- Fork that carries a drone's camera between two pivots and is itself rolled by a motor behind it.
- Datum: crossing of roll and tilt axes, x to the left, y aft, z up.
- Roll motor: flat face at y 17.8, M1.6 threads, 2.5 mm deep, at x ±4.2, z 0.
- Camera: x ±11.2, radius 10.3 behind the tilt axis. It tilts from 20° up to 90° down. On its right a stop lug, 7.5 to 8.5 from the tilt axis, reaches out to x −12.6. It must pass round the arm's end within that range, and meets the arm's upper edge when the camera tilts too far up.
- Tilt motor, left of the camera: 14.5 mm wide, its fixed face at x 16.7, M1.6 threads, 3 mm deep, at z ±4.2.
- Idler pin on the right: 5.0 mm, on the tilt axis. Its seat begins at x −11.6 and runs outward. It must line up with the motor.
- Side covers go over both arms. Inside they leave a radius of 9.2 about the tilt axis, and z ±7.2 behind it, at their rims at x ±11.6. From there they narrow outward by 9° a side, to a radius of 8.2 and z ±6.2 at x 17.9. Each has two 1.8 mm pegs at y 10.4, z ±2.6.
- Loads: an 11 g camera, 8 mN·m.
- 100,000 a year.

Everything that bolts to this fork sits on one of three flat faces, so a folded strip does the job. I take 1.2 mm aluminium 5052-H32, which bends round its own thickness without cracking. A progressive die pierces it, cuts it free and folds both legs. A moulded fork would need thicker arms to be as stiff, and the covers leave little room.

The legs aren't symmetrical. The left one stands at x 16.7 because the tilt motor fits between it and the camera. The right one stands at 11.6, just clear of the camera. The strip is 10.6 mm high and widens to round ends of 7.2 mm radius, which back the motor and the idler pin and still pass inside the covers. The camera's stop lug passes the right end with 0.3 mm to spare, and meets that leg's upper edge at about 45° up.

Through 1.2 mm of sheet, an M1.6 x 3 screw reaches 1.8 mm into a motor. The idler's 5.0 mm hole is reamed after folding, so that it lines up with the tilt motor. Peg holes are 1.9 mm.

The part in build123d (millimetres):

```python
"""Yoke."""

from math import asin, atan2, cos, pi, sin, tan
from build123d import *

DRAFT = 1.0
COVER_IN_X = 11.6
YOKE_THICK, YOKE_BEND, YOKE_BACK, YOKE_HALF, YOKE_EYE = 1.2, 1.2, 17.8, 5.3, 7.2
YOKE_LEGS_X, YOKE_PEGS = {1: 16.7, -1: COVER_IN_X}, [(10.4, -2.6), (10.4, 2.6)]
PEG_D = 1.8
IDLER_BEARING = (5.0, 8.0, 2.0)
GIMBAL_SCREW_R = 4.2


def flipped(plan, x=1, y=1):
    return [(x * c[0], y * c[1], *c[2:]) for c in plan]


def corners_of(plan):
    """Each corner with its radius, the ways in and out, and the angle by which the outline turns there, counter-clockwise."""
    if sum(a[0] * b[1] - a[1] * b[0] for a, b in zip(plan, plan[1:] + plan[:1])) < 0:
        plan = plan[::-1]
    for before, here, after in zip(plan[-1:] + plan[:-1], plan, plan[1:] + plan[:1]):
        at = Vector(*here[:2])
        into, out = (at - Vector(*before[:2])).normalized(), (Vector(*after[:2]) - at).normalized()
        yield at, here[2] if len(here) > 2 else 0, into, out, atan2(into.cross(out).Z, into.dot(out))


def outline(plan, z=0):
    """The face inside a plan, at height z."""
    bends = []
    for at, radius, into, out, turn in corners_of(plan):
        at, reach = at + Vector(0, 0, z), radius * tan(abs(turn) / 2)
        start, end, middle = at - into * reach, at + out * reach, None
        if radius:
            middle = at + (out - into).normalized() * (radius / cos(turn / 2) - radius)
        if bends and radius and bends[-1][3] == round(radius / turn * abs(turn), 6) and (bends[-1][2] - start).length < 1e-6:
            bends[-1][1:3] = start, end
        else:
            bends.append([start, middle, end, round(radius / turn * abs(turn), 6)])
    edges = []
    for (start, middle, end, _), after in zip(bends, bends[1:] + bends[:1]):
        if middle:
            edges.append(Edge.make_three_point_arc(start, middle, end))
        if (after[0] - end).length > 1e-6:
            edges.append(Edge.make_line(end, after[0]))
    return Face(Wire(edges))


def eye(x, y, radius, low, high, blend):
    """The corners of a round end about (x, y) on a bar that comes from -x between y = low and y = high."""
    below, above = (asin(min((h + blend) / (radius + blend), 1)) for h in (y - low, high - y))
    steps = [-pi + below + k * (2 * pi - below - above) / 3 for k in range(4)]
    far = radius / cos((steps[1] - steps[0]) / 2)
    ring = [(x + far * cos((a + b) / 2), y + far * sin((a + b) / 2), radius) for a, b in zip(steps, steps[1:])]
    throat = lambda angle, side, half: [(x - (radius - half * sin(angle)) / cos(angle), side, blend)] if angle < pi / 2 - 1e-6 else []
    return throat(below, low, y - low) + ring + throat(above, high, high - y)


def disc(x, y, d, z=0):
    return Face(Wire([Edge.make_circle(d / 2, Plane((x, y, z)))]))


def pad(plan, z0, z1, draft=DRAFT, mode=Mode.ADD, on=Plane.XY):
    block = extrude(outline(plan, z0), amount=abs(z1 - z0), dir=(0, 0, z1 - z0), mode=Mode.PRIVATE).solid()
    if draft:
        sides = [face for face in block.faces() if abs(face.normal_at().Z) < 0.5]
        block = block.draft(sides, Plane((0, 0, z0), z_dir=(0, 0, z1 - z0)), draft)
    add(on * block, mode=mode)


def along_x(section, x0, x1, mode=Mode.ADD):
    """Extrudes a section of corners (y, z)."""
    extrude(Plane.YZ.offset(x0) * outline(section), amount=x1 - x0, dir=(1, 0, 0), mode=mode)


def yoke_holes(side):
    """Holes in a leg of the yoke: y from the tilt axis, z, diameter."""
    pegs = [(y, z, PEG_D + 0.1) for y, z in YOKE_PEGS]
    return pegs + ([(0, z, 1.8) for z in (-GIMBAL_SCREW_R, GIMBAL_SCREW_R)] if side > 0 else [(0, 0, IDLER_BEARING[0])])


def yoke_leg_plan(end):
    return [(end, YOKE_HALF), (end, -YOKE_HALF), *flipped(eye(0, 0, YOKE_EYE, -YOKE_HALF, YOKE_HALF, 2), -1)]


left, right, t = YOKE_LEGS_X[1], -YOKE_LEGS_X[-1], YOKE_THICK
with BuildPart() as yoke:
    pad([(right - t, -10), (right, -10), (right, YOKE_BACK - t, YOKE_BEND), (left, YOKE_BACK - t, YOKE_BEND), (left, -10), (left + t, -10),
         (left + t, YOKE_BACK, YOKE_BEND + t), (right - t, YOKE_BACK, YOKE_BEND + t)], -10, 10, 0)
    along_x(yoke_leg_plan(YOKE_BACK + 1), -30, 30, Mode.INTERSECT)
    for side in (1, -1):
        for y, z, d in yoke_holes(side):
            extrude(Plane.YZ * disc(y, z, d), amount=30 * side, mode=Mode.SUBTRACT)
    for x in (-GIMBAL_SCREW_R, GIMBAL_SCREW_R):
        extrude(Plane.XZ * disc(x, 0, 1.8), amount=-30, mode=Mode.SUBTRACT)

result = yoke.part
```
